Design the body of a small air cylinder, 300 a year, that lifts a wafer robot's head by 15 mm with a 12 mm piston, 21 mm long, at up to 0.7 MPa. From the foot's top, midway between the guide rods, with x right and y rearward, the piston's axis is at y -5 and its end stops, 1 mm bumpers, meet it at heights 6 and 42; the rod gland has a 14 mm spigot from height 43 to 49 and a 19 mm flange up to 54; and the right column's face, at x 16, has sealed 2 mm air holes at y -3, height 8, and y 2, height 39, and M3 threads at y -13.8, heights 21 and 32, and y 12.5, heights 12 and 45. Two 7 mm wide magnetic switches stand side by side in front, with M3 screws at x -11.5, height 15.5, and x 11.5, height 25; a key reaches in from the left column, whose face is at x -19.5.

The barrel has to seal at 0.7 MPa, let the switches sense the piston's magnet, and hang on one column.

- **Making:** milled from 6061-T6, which doesn't screen the magnet. The bore is honed and hard anodised, as the piston's seal runs on it.
- **Stepped bore:** 12 mm up to height 37, then 14 mm, then 19 mm for the gland's flange, with a circlip groove above. The upper port opens into the 14 mm part, so the piston's seal never rubs across it. Both seals enter over 30° lead-ins.
- **Upper port:** it slants by 10°. Drilled straight, its centre line would only touch the edge of the 14 mm bore.
- **Screws:** four holes run through from the left, with heads sunk 6.5 mm. The front pair leaves 1.1 mm to the bore, where the hoop stress is about 0.7 × 6 / 1.1 = 3.8 MPa.
- **Underside:** it stays 0.5 mm off the foot, so it can't keep the column from seating.
- **Front:** two grooves, 8 mm wide, keep the switches upright.

CAD program (OpenSCAD, mm):

```openscad
// Lift barrel.

$fn = 96;
EPS = 0.01;

PITCH = 0.5;  // M3
CLEAR = 3.4;
COUNTERBORE = 6;
EDGE = 0.4;  // broken edges
LEAD_IN = 0.5;  // a side, at 30 degrees, where a seal enters a bore
LEAD_IN_L = LEAD_IN / tan(30);
STROKE = 15;  // the head's lift
FOOT_Z = 13;
FOOT_T = 8;
COLUMN_Z = FOOT_Z + FOOT_T;
CLIP_GROOVE = 1.1;
CLIP_SEAT = 20;
LIFT_PORT_Z = 39;
BORE = 12;  // no more force than the arm bears on its pad
BORE_Y = -5;  // the bore lies toward the switches, which get 7 to 14 mT from its magnet
CYL_W = 32;
CYL_D = 36;
CYL_H = 57;
CYL_FLOOR = 5;
CYL_RELIEF = 0.5;  // the barrel hangs clear of the foot, so that the column seats
CYL_GROOVE = [17, 1.5];
CYL_RIB = 1;
CYL_PORTS = [[-3, 8], [2, LIFT_PORT_Z]];
CYL_PORT_D = 2;
CYL_PORT_SLANTS = [0, 10];  // the upper one slants toward the bore
CYL_MOUTH = LIFT_PORT_Z - CYL_PORT_D;  // the bore ends under the upper port, so that no seal crosses it
CYL_SCREWS = [[-13.8, 21], [-13.8, 32], [12.5, 12], [12.5, 45]];  // the front pair passes between bore and switch grooves, below the gland
CYL_SINK = 6.5;  // undone, the screws stay clear of the left column
BUMPER = [7, 11, 1];
PISTON_H = 21;
PISTON_Z = COLUMN_Z + CYL_FLOOR + BUMPER[2];
GLAND_D = 14;
GLAND_SPIGOT = 6;
GLAND_FLANGE = 19;
GLAND_H = 11;
GLAND_Z = PISTON_Z + PISTON_H + STROKE + BUMPER[2];
LIFT_SWITCH_SCREWS = [[-11.5, 15.5], [11.5, 25]];

seat = COLUMN_Z + CYL_H - GLAND_Z - GLAND_SPIGOT;
mouth = CYL_H - CYL_MOUTH;

// A round cutter of [diameter, depth] corners, going in along +z.
module sink(steps) {
    last = steps[len(steps) - 1];
    rotate_extrude()
        polygon(concat(
            [[0, -EPS], [steps[0][0] / 2, -EPS]],
            [for (s = steps) [s[0] / 2, s[1]]],
            last[0] > 0 ? [[0, last[1]]] : []
        ));
}

// A blind thread, drilled three pitches deeper.
module tap(m, depth) {
    core = m - PITCH;
    deep = depth + 3 * PITCH;
    sink([[m, 0], [m, depth], [core, depth], [core, deep], [0, deep + 0.3 * core]]);
}

module counterbore(head, depth) {
    sink([[COUNTERBORE, 0], [COUNTERBORE, head], [CLEAR, head], [CLEAR, depth]]);
}

module groove(inner, outer, width) {
    rotate_extrude()
        translate([inner / 2, 0])
            square([(outer - inner) / 2, width]);
}

module body() {
    translate([0, 0, CYL_RELIEF])
        linear_extrude(CYL_H - CYL_RELIEF)
            hull() {
                square([CYL_W - 2 * EDGE, CYL_D], center = true);
                square([CYL_W, CYL_D - 2 * EDGE], center = true);
            }
}

module barrel() {
    difference() {
        body();

        // switch grooves
        for (s = [0, 1])
            mirror([s, 0, 0])
                translate([CYL_RIB / 2, -CYL_D / 2 - EPS, 0])
                    cube([(CYL_GROOVE[0] - CYL_RIB) / 2, CYL_GROOVE[1] + EPS, CYL_H + EPS]);

        // bore and gland seat
        translate([0, BORE_Y, CYL_H])
            rotate([180, 0, 0])
                sink([
                    [GLAND_FLANGE + 2 * EDGE, 0], [GLAND_FLANGE, EDGE], [GLAND_FLANGE, seat],
                    [GLAND_D + 2 * LEAD_IN, seat], [GLAND_D, seat + LEAD_IN_L], [GLAND_D, mouth],
                    [BORE + 2 * LEAD_IN, mouth], [BORE, mouth + LEAD_IN_L], [BORE, CYL_H - CYL_FLOOR]
                ]);

        // clip groove
        translate([0, BORE_Y, GLAND_Z + GLAND_H - COLUMN_Z])
            groove(GLAND_FLANGE - 1, CLIP_SEAT, CLIP_GROOVE);

        // ports
        for (i = [0 : len(CYL_PORTS) - 1])
            translate([CYL_W / 2, CYL_PORTS[i][0], CYL_PORTS[i][1]])
                rotate([0, 90, CYL_PORT_SLANTS[i]])
                    cylinder(d = CYL_PORT_D, h = CYL_W, center = true);

        // barrel screws
        for (p = CYL_SCREWS)
            translate([-CYL_W / 2, p[0], p[1]])
                rotate([0, 90, 0])
                    counterbore(CYL_SINK, CYL_W + EPS);

        // switch screws
        for (p = LIFT_SWITCH_SCREWS)
            translate([p[0], -CYL_D / 2, p[1]])
                rotate([-90, 0, 0])
                    tap(3, 6.5);
    }
}

barrel();
```
